Lid for a flat gearbox in a robot vacuum's wheel arm. Sizes in mm; origin on the wheel's axis, z out of the lid.
- Seam with the case at z -9, round arcs (x,y,R): (0,0,16.2), (13.2,8.7,14), (11,46.2,16.2), (4.3,51,11), (-12.9,42.6,hollow 8). The case's lip stands 1.2 high, 1.05 inside the edge; it bends in round the screw head at (-1.6,59.5), 3.45 from its centre. Round (19.6,-1.3) the case bulges to 8.4 across, and the lip stops 4.3 from that centre.
- Case bosses, up to 5.4 across, with 2.1 holes: tops z -5.8 at (-1.4,49.6), (22.6,37.3); z -9 at (-5.1,17.2), (19.6,-1.3).
- Hold a 9 x 4 bush on the axis from z -5.4 up, against 80 N across the axis. The 5 mm axle's end must stay reachable.
- Steady three gear pins: 2 at (11.2,44.3) to z -0.7; 2 at (7.7,29.4) to -0.5; 2.5 at (11.1,13.6) to -2.5.
- Clear their gears: the first 14.6 across to z -5.7, with a pinion 9.4 across to -2.4; the second 23.6 across to -2.4; the third 24.1 across to -5.7. Clear also the motor's shaft at (10.5,53.6) to -5.2 and its pinion, 5.7 across, to -5.4; 4 mm screw heads at (-1.6,59.5) and (22.6,47.7) to -8.2.
- 200,000 a year.

The lid has to locate a bush and three pins, so I mould it in ABS, with every seat formed in one piece. All features draw along z, and a plain two-plate mould makes them.

The roof is 1.7 mm and the walls are 2 mm. Two pins end less than 1 mm below z 0, so I raise small local bosses over them and keep the rest low. Another boss makes room over the motor's shaft, and a notch clears the screw head at the lid's edge.

The bush sits in a drafted bore with six crush ribs, 0.1 mm high, which grip it without a tight bore tolerance. Above it a 5.4 mm hole leads to the axle's end. The pin sockets are 0.1 mm over the pins.

A rebate takes the case's lip with 0.1 mm of play. Four thread-forming screws, 2.6 x 8, go into the case's bosses. Their heads sink in 6 mm counterbores on seats 1.4 mm thick, which leaves 6.6 mm of screw in the case.

CAD program (build123d, mm):

```python
"""Cover."""

import math
from build123d import *

AXLE = (0, 0)


def polar(centre, radius, angle):
    return centre[0] + radius * math.cos(math.radians(angle)), centre[1] + radius * math.sin(math.radians(angle))


def bearing(a, b):
    return math.degrees(math.atan2(b[1] - a[1], b[0] - a[0]))


DRAFT = 1
DEEP_DRAFT = 0.6
WALL = 2
SPLIT = -9  # seam between cover and case
ARM_ARCS = [(0, 0, 16.2), (13.2, 8.7, 14), (11, 46.2, 16.2), (4.3, 51, 11), (-12.9, 42.6, -8)]  # x, y, radius; negative is hollow
LIP_HEIGHT = 1.2
LIP_PLAY = 0.1
SCREWS = [((-1.4, 49.6), -4.4), ((22.6, 37.3), -4.4), ((-5.1, 17.2), -7.6), ((19.6, -1.3), -7.6)]  # place, level of the head's seat
SCREW_CLEAR = 2.9
SEAT_THICK = 1.4
BOSS_RELIEF_D = 5.7  # in the cover's wall, round the second screw's boss
COUNTERBORE, COUNTERBORE_WALL, SCREW_BULGE = 6, 1.1, 8.4
LEAD_IN, INSIDE_RADIUS = 0.3, 0.5
CRUSH_RIBS, CRUSH_RIB_D, CRUSH_RIB_HEIGHT = 6, 0.8, 0.1  # grip the bush
ROOF = 1.7
CROWN_FLAT = (4, 35)
CROWN_RADIUS = 62
COVER_EDGE, RIM_EDGE = 0.5, 0.3
AXLE_HOLE = 5.4
ROUND_BOSS_D, ROUND_BOSS_TOP = 11.8, 0.4
SMALL_BOSS_D, SMALL_BOSS_TOP = 4.8, 0.8
D_BOSS, D_BOSS_D, D_BOSS_FLAT, D_BOSS_TOP, D_BOSS_SLOPE = (10.1, 55), 10.4, 52.8, -2.2, 20
NOTCH_D = 4.8
PINION_ROOM_D, PINION_ROOM_TOP = 10.2, -2  # over the first gear's pinion
TIE_ANGLE, TIE_LENGTH = 164, 5.5  # from the third screw's boss to the wall
PIN_BOSS_WALL = 1.5
SKIN = 1.6
MOTOR = (10.5, 53.6)
MOTOR_SCREW_SPAN = 27
MOTOR_SCREW_ANGLE = 154
MOTOR_SCREWS = [polar(MOTOR, MOTOR_SCREW_SPAN / 2, MOTOR_SCREW_ANGLE + a) for a in (0, 180)]
STAGES = [(0.4, 11, 33, 0.3), (0.6, 13, 38, 0.3), (0.7, 13, 33, 0.3), (0.8, 12, 32, 0.2)]
HELIX = 20  # first stage only
CENTRES = [m * (z1 + z2) / 2 / math.cos(math.radians(HELIX if k == 0 else 0)) for k, (m, z1, z2, _) in enumerate(STAGES)]
FIRST_ANGLE, SECOND_ANGLE = -86, -103  # from each shaft to the next
FIRST = polar(MOTOR, CENTRES[0], FIRST_ANGLE)
SECOND = polar(FIRST, CENTRES[1], SECOND_ANGLE)
SECOND_REACH = math.dist(AXLE, SECOND)
THIRD_ANGLE = bearing(AXLE, SECOND) - math.degrees(math.acos((CENTRES[3] ** 2 + SECOND_REACH**2 - CENTRES[2] ** 2) / (2 * CENTRES[3] * SECOND_REACH)))
THIRD = polar(AXLE, CENTRES[3], THIRD_ANGLE)
FIRST_LEVELS = (-8.7, -5.7, -2.4)
SECOND_LEVELS = (-2.4, -5.2, -9.4)
THIRD_LEVELS = (-5.7, -9.1, -14.6)
END_PLAY = 0.15
PINS = [(FIRST, 2, 12, -12.7), (SECOND, 2, 12, -12.5), (THIRD, 2.5, 16, -18.5)]  # place, diameter, length, level of the foot
PIN_SOCKET_PLAY = 0.1
PIN_SOCKET_MOUTHS = [level + END_PLAY for level in (FIRST_LEVELS[2], SECOND_LEVELS[0], THIRD_LEVELS[0])]
JOURNAL_D = 5
UPPER_BUSH, UPPER_BUSH_FOOT, UPPER_SEAT_MOUTH = (JOURNAL_D, 9, 4), -5.4, -4.5


def belt(arcs, level=0, inset=0):
    """An outline that runs anticlockwise round a row of arcs, on their common tangents."""
    arcs = [(x, y, r - inset) for x, y, r in arcs]
    normals = [bearing(a, b) - math.degrees(math.acos((a[2] - b[2]) / math.dist(a[:2], b[:2]))) for a, b in zip(arcs, arcs[1:] + arcs[:1])]
    with BuildSketch(Plane.XY.offset(level)) as outline:
        with BuildLine():
            for k, arc in enumerate(arcs):
                after, start, end = arcs[(k + 1) % len(arcs)], normals[k - 1], normals[k]
                turn = (end - start) % 360 if arc[2] > 0 else -((start - end) % 360)
                ThreePointArc(*(polar(arc, arc[2], a) for a in (start, start + turn / 2, end)))
                Line(polar(arc, arc[2], end), polar(after, after[2], end))
        make_face()
    return outline.sketch


def strip(a, b, width, level):
    with BuildSketch(Plane.XY.offset(level)) as outline:
        with Locations(a):
            Rectangle(math.dist(a, b), width, rotation=bearing(a, b), align=(Align.MIN, Align.CENTER))
    return outline.sketch


def draw(outline, to, draft=DRAFT, mode=Mode.ADD):
    """Extrudes an outline up or down to a level, narrowing by its draft."""
    level = outline.face().center().Z
    with BuildPart() as prism:
        extrude(outline, abs(to - level), taper=draft)
        if to < level:
            mirror(about=Plane.XY.offset(level), mode=Mode.REPLACE)
    add(prism.part, mode=mode)


def cone(at, d0, z0, d1, z1, mode=Mode.ADD):
    """A round boss or hole between two diameters at two levels."""
    (z0, d0), (z1, d1) = sorted([(z0, d0), (z1, d1)])
    with Locations((*at, (z0 + z1) / 2)):
        return Cylinder(d0 / 2, z1 - z0, mode=mode) if d0 == d1 else Cone(d0 / 2, d1 / 2, z1 - z0, mode=mode)


def post(at, d, root, tip, draft=DRAFT, mode=Mode.ADD):
    return cone(at, d, root, d - 2 * abs(tip - root) * math.tan(math.radians(draft)), tip, mode)


def bore(at, d, mouth, floor, lead_in=LEAD_IN, draft=0, mode=Mode.SUBTRACT):
    """A hole from its mouth to its floor, with a chamfer at the mouth."""
    post(at, d, mouth, floor, draft, mode)
    if lead_in:
        cone(at, d + 2 * lead_in, mouth, d - 0.1 * draft, mouth + math.copysign(lead_in, floor - mouth), mode)


def bush_seat(d, mouth, floor, mode=Mode.SUBTRACT):
    """A bore round the axle that narrows to the bush's size, with straight crush ribs that start behind its chamfer."""
    inward = math.copysign(LEAD_IN, floor - mouth)
    with BuildPart() as seat:
        bore(AXLE, d + 2 * abs(floor - mouth) * math.tan(math.radians(DEEP_DRAFT)), mouth, floor, draft=DEEP_DRAFT, mode=Mode.ADD)
        for k in range(CRUSH_RIBS):
            at = polar(AXLE, (d + CRUSH_RIB_D) / 2 - CRUSH_RIB_HEIGHT, 360 * (k + 0.5) / CRUSH_RIBS)
            cone(at, CRUSH_RIB_D, floor, CRUSH_RIB_D, mouth + 3 * inward, Mode.SUBTRACT)
            cone(at, CRUSH_RIB_D, mouth + 3 * inward, CRUSH_RIB_D / 2, mouth + inward, Mode.SUBTRACT)
    add(seat.part, mode=mode)


def crown(drop=0):
    """The cover's side view: flat in the middle, curving down at both ends."""
    radius, (low, high) = CROWN_RADIUS - drop, CROWN_FLAT
    with BuildSketch(Plane.YZ) as outline:
        with BuildLine():
            nose = CenterArc((high, -CROWN_RADIUS), radius, 90, -40)
            tail = CenterArc((low, -CROWN_RADIUS), radius, 90, 40)
            Line(nose @ 0, tail @ 0)
            Line(nose @ 1, tail @ 1)
        make_face()
    return outline.sketch


def crown_edges(shell):
    """Where a shell's walls meet its crown."""
    sides = [edge for face in shell.faces() if abs(face.normal_at().Z) < 0.1 for edge in face.edges()]
    return [edge for edge in sides if edge.bounding_box().min.Z > SPLIT + 0.01]


def d_boss(inset, top):
    with BuildPart() as boss:
        cone(D_BOSS, D_BOSS_D - 2 * inset, top, D_BOSS_D - 2 * inset + 2 * (top - SPLIT) * math.tan(math.radians(D_BOSS_SLOPE)), SPLIT)
        split(bisect_by=Plane((0, D_BOSS_FLAT - inset, top), z_dir=(0, 1, -0.5)))
        draw(belt(ARM_ARCS, SPLIT, COVER_EDGE + 0.2 + inset), 0, mode=Mode.INTERSECT)
    return boss.part


def cover_room():
    # What is hollow under the cover
    with BuildPart() as room:
        draw(belt(ARM_ARCS, SPLIT, WALL), 0)
        extrude(crown(ROOF), 50, both=True, mode=Mode.INTERSECT)
        fillet(crown_edges(room), INSIDE_RADIUS)
        add(d_boss(ROOF, D_BOSS_TOP - ROOF))  # over the motor's pinion
        post(FIRST, PINION_ROOM_D, SPLIT, PINION_ROOM_TOP)
        cone(MOTOR_SCREWS[0], NOTCH_D + 2 * WALL, SPLIT, NOTCH_D + 2 * WALL + 0.3, 0, Mode.SUBTRACT)
        for at, seat in SCREWS:
            post(at, COUNTERBORE + 2 * COUNTERBORE_WALL, 0, seat - SEAT_THICK, mode=Mode.SUBTRACT)
        draw(strip(SCREWS[2][0], polar(SCREWS[2][0], TIE_LENGTH, TIE_ANGLE), COUNTERBORE, 0), SPLIT, mode=Mode.SUBTRACT)
        post(AXLE, UPPER_BUSH[1] + 2 * SKIN, 0, UPPER_SEAT_MOUTH, mode=Mode.SUBTRACT)
        for (at, d, _, _), mouth in zip(PINS, PIN_SOCKET_MOUTHS):
            post(at, d + 2 * PIN_BOSS_WALL, 0, mouth, mode=Mode.SUBTRACT)
    return room.part


def lip_outline(inset, play=0):
    """The seam's outline, set in; it stops at the two low screw seats."""
    with BuildSketch() as outline:
        add(belt(ARM_ARCS, 0, inset))
        with Locations(MOTOR_SCREWS[0]):
            Circle(NOTCH_D / 2 + inset, mode=Mode.SUBTRACT)
        with Locations(*(at for at, _ in SCREWS[2:])):
            Circle(SCREW_BULGE / 2 + play, mode=Mode.SUBTRACT)
    return outline.sketch


with BuildPart() as cover:
    draw(belt(ARM_ARCS, SPLIT), 1)
    post(SCREWS[3][0], SCREW_BULGE, SPLIT, 1)
    extrude(crown(), 50, both=True, mode=Mode.INTERSECT)
    fillet(crown_edges(cover), COVER_EDGE)
    cone(MOTOR_SCREWS[0], NOTCH_D, SPLIT, NOTCH_D + 0.3, 0, Mode.SUBTRACT)
    # The bosses that make room for the pinion and for two of the pins
    add(d_boss(0, D_BOSS_TOP))
    for at, d, top in ((FIRST, ROUND_BOSS_D, ROUND_BOSS_TOP), (SECOND, SMALL_BOSS_D, SMALL_BOSS_TOP)):
        post(at, d + 0.4, -3, top, 4)
        fillet(cover.edges().group_by(Axis.Z)[-1], COVER_EDGE)
    add(cover_room(), mode=Mode.SUBTRACT)
    # Rebate for the case's lip
    with BuildSketch(Plane.XY.offset(SPLIT)):
        add(lip_outline(WALL / 2 - LIP_PLAY / 2))
    extrude(amount=LIP_HEIGHT + LIP_PLAY, mode=Mode.SUBTRACT)
    # Relief for the case's boss that stands against the wall
    at, seat = SCREWS[1]
    post(at, BOSS_RELIEF_D, SPLIT, seat - SEAT_THICK, mode=Mode.SUBTRACT)
    for at, seat in SCREWS:
        post(at, COUNTERBORE, 0.5, seat, mode=Mode.SUBTRACT)
        fillet(cover.edges(Select.LAST).filter_by(lambda edge: edge.bounding_box().min.Z > seat + 1), RIM_EDGE)
        bore(at, SCREW_CLEAR, seat, seat - SEAT_THICK, 0)
    bore(AXLE, AXLE_HOLE, 1, UPPER_SEAT_MOUTH, 0)
    bush_seat(UPPER_BUSH[1], UPPER_SEAT_MOUTH, UPPER_BUSH_FOOT + UPPER_BUSH[2])
    for (at, d, length, foot), mouth in zip(PINS, PIN_SOCKET_MOUTHS):
        bore(at, d + PIN_SOCKET_PLAY, mouth, foot + length + END_PLAY)

result = cover.part
```
